A holding brake's coil, 1400 turns of 0.236 mm wire, has to be wound outside its iron magnet body and then slid into it from the front. The ring-shaped pocket is 25 mm inside, 40 outside and 20 deep; an 8 mm slot runs from it straight up through the iron to a flat 24 mm above the axis. The coil's connector, 6.6 wide, 5.6 along the axis and 6 high, stands in that slot with its foot 20.3 mm above the axis, and must be held there until resin is poured round it. The wire's inner end has to reach the connector without crossing the layers. The coil runs at up to 120 °C; 20,000 brakes a year.

Every tenth of a millimetre of plastic costs turns, so the walls are 0.9 to 1.1 mm. I mould the bobbin in flame-retardant PBT with 30% glass, which stands 120 °C. It is 19.4 mm long, so it stays below the pole face, and has 0.1 mm of radial play inside and 0.2 outside.

Between the flanges 17.2 mm remain at the barrel. With its enamel the wire is about 0.26 mm thick, so 65 turns go in a layer, and 22 layers give the 1400; they stand 5.7 mm high, and the flanges 6.2. Two slides form this room. The bore tapers by 0.6 degrees from its middle to both ends, so the cores on either side release.

The rear flange has a lug 7.6 mm wide that reaches up the slot to the flat. It sets the bobbin's angle and gives the connector a face to be bonded to. A 1.2 mm slit through that flange and its lug leads the inner end of the wire out to the connector. It begins 13.5 mm from the axis, 0.1 below the barrel's surface, so the wire enters it straight from the barrel; 0.8 mm of wall is left under it. From a slit that began at 14.3, the wire would have to cross the ends of the second and third layers.

The model, in CadQuery:

```python
"""Brake bobbin. The lug on its rear flange carries the connector, and clocks the bobbin in the slot.

z runs along the axis to the rear, from 0 at the bobbin's front end; y is up.
"""

import math
import cadquery as cq

FLAT = 24
BRAKE_D = 53
WELL_IN = 25
WELL_OUT = 40
WELL_SLOT = 8
BOBBIN_WALL = 0.9
BOBBIN_L = 19.4
BOBBIN_PLAY = 0.2
BOBBIN_SLIT = 1.2


def lean(depth, angle):
    return depth * math.tan(math.radians(angle))


def bobbin_slit():
    """Leads the winding's start through the rear flange to the connector; it begins 0.1 below the barrel's surface, clear of the layers."""
    return (
        cq.Workplane("XY")
        .box(BOBBIN_SLIT, BRAKE_D, 2 * BOBBIN_WALL, centered=(True, False, False))
        .translate((0, (WELL_IN + BOBBIN_PLAY) / 2 + BOBBIN_WALL, BOBBIN_L - 2 * BOBBIN_WALL))
    )


bore, rim = (WELL_IN + BOBBIN_PLAY) / 2, WELL_OUT / 2 - BOBBIN_PLAY
barrel, rise = bore + BOBBIN_WALL, lean(BOBBIN_L / 2, 0.6)

lug = (
    cq.Workplane("XY")
    .box(WELL_SLOT - 2 * BOBBIN_PLAY, FLAT - rim + 1, BOBBIN_WALL, centered=(True, False, False))
    .translate((0, rim - 1, BOBBIN_L - BOBBIN_WALL))
)

bobbin = (
    cq.Workplane("XZ")
    .polyline([
        (bore + rise, 0), (rim, 0), (rim, BOBBIN_WALL), (barrel + rise, BOBBIN_WALL + 0.2), (barrel + rise, BOBBIN_L - BOBBIN_WALL - 0.2),
        (rim, BOBBIN_L - BOBBIN_WALL), (rim, BOBBIN_L), (bore + rise, BOBBIN_L), (bore, BOBBIN_L / 2)])
    .close()
    .revolve(360, (0, 0, 0), (0, 1, 0))
    .union(lug)
    .cut(bobbin_slit())
)

result = bobbin
```
